- Drives the rotor gear of a small toy quadcopter.
- Sits on a motor shaft of 1 mm with a straight knurl. The shaft stands 5 mm out of the motor; a bearing boss takes up the first 0.5 mm.
- Meshes with an acetal wheel: 35 teeth, module 0.3, 20° pressure angle, profile shift -0.3, teeth thinned by 0.07 mm for backlash, axis 6.9 mm away. The wheel's teeth lie 1.0 to 2.8 mm above the motor's front and float 0.2 mm up or down.
- Two lugs of the housing come within 2.6 mm of the shaft's axis.
- Torque up to 1.0 mN m, at up to 44,000 rpm; no lubrication after assembly, some dust.
- The centres may be 0.1 mm off either way.
- 800,000 a year.

Centre distance and module fix the tooth sum at 2 x 6.9 / 0.3 = 46, so this gear has 11 teeth. So few would be badly undercut. A profile shift of +0.3 removes most of that and balances the wheel's -0.3, so the centres stay where they are. The teeth are thinned by 0.02 mm, which with the wheel's 0.07 mm gives 0.09 mm of backlash; centres 0.1 mm too close take up 2 x 0.1 x tan 20° = 0.07 mm of it.

The load is small: 1.0 mN m at a radius of 1.65 mm is 0.6 N on the teeth. Speed and wear matter more. PA6 runs better against acetal than acetal on itself, and it is injection moulded with teeth and bore in the same half of the mould, so that they run true.

The gear is 2.6 mm wide and starts 0.7 mm above the motor, clear of the bearing boss. It covers the wheel's 1.8 mm throughout its float. The tips are 4.1 mm across and pass the lugs.

The bore is 0.94 mm, so the knurl cuts in and carries the torque. At the root, 0.85 mm of plastic remains round it.

The part in CadQuery (millimetres):

```python
"""Pinion. Its lower face is z = 0, and lies 0.7 mm above the motor's front."""

import math
import cadquery as cq

KNURL_PRESS = 0.06  # a knurled shaft, which cuts into its gear
MODULE = 0.3
PINION_TEETH = 11
SHIFT = 0.3
DEDENDUM = 1.4
PINION_THINNING = 0.02
MOTOR_SHAFT = 1
PINION_W = 2.6


def polar(radius, angle):
    return radius * math.cos(math.radians(angle)), radius * math.sin(math.radians(angle))


def gear_sketch(teeth, shift, thinning):
    """Involute teeth of 20 degrees; one points along +x."""
    pitch, pressure = MODULE * teeth / 2, math.radians(20)
    base, tip, root = pitch * math.cos(pressure), pitch + MODULE * (1 + shift), pitch - MODULE * (DEDENDUM - shift)
    involute = lambda a: math.tan(a) - a
    thick = MODULE * (math.pi / 2 + 2 * shift * math.tan(pressure)) - thinning
    half = lambda r: math.degrees(thick / (2 * pitch) + involute(pressure) - involute(math.acos(min(base / r, 1))))
    start, step = max(base, root), 360 / teeth
    flank = (start + tip) / 2
    gear = cq.Workplane("XY").moveTo(*polar(root, -half(start)))
    for middle in (k * step for k in range(teeth)):
        gear = (
            gear.lineTo(*polar(start, middle - half(start)))
            .threePointArc(polar(flank, middle - half(flank)), polar(tip, middle - half(tip)))
            .lineTo(*polar(tip, middle + half(tip)))
            .threePointArc(polar(flank, middle + half(flank)), polar(start, middle + half(start)))
            .lineTo(*polar(root, middle + half(start)))
            .lineTo(*polar(root, middle + step - half(start)))
        )
    return gear.close()


def make_pinion():
    bore = cq.Workplane("XY").circle((MOTOR_SHAFT - KNURL_PRESS) / 2).extrude(PINION_W)
    mouth = (MOTOR_SHAFT + 0.25) / 2
    lead_in = cq.Workplane(obj=cq.Solid.makeCone(mouth, mouth - 0.6 * 0.3, 0.3))
    return gear_sketch(PINION_TEETH, SHIFT, PINION_THINNING).extrude(PINION_W).cut(bore).cut(lead_in)


result = make_pinion()
```
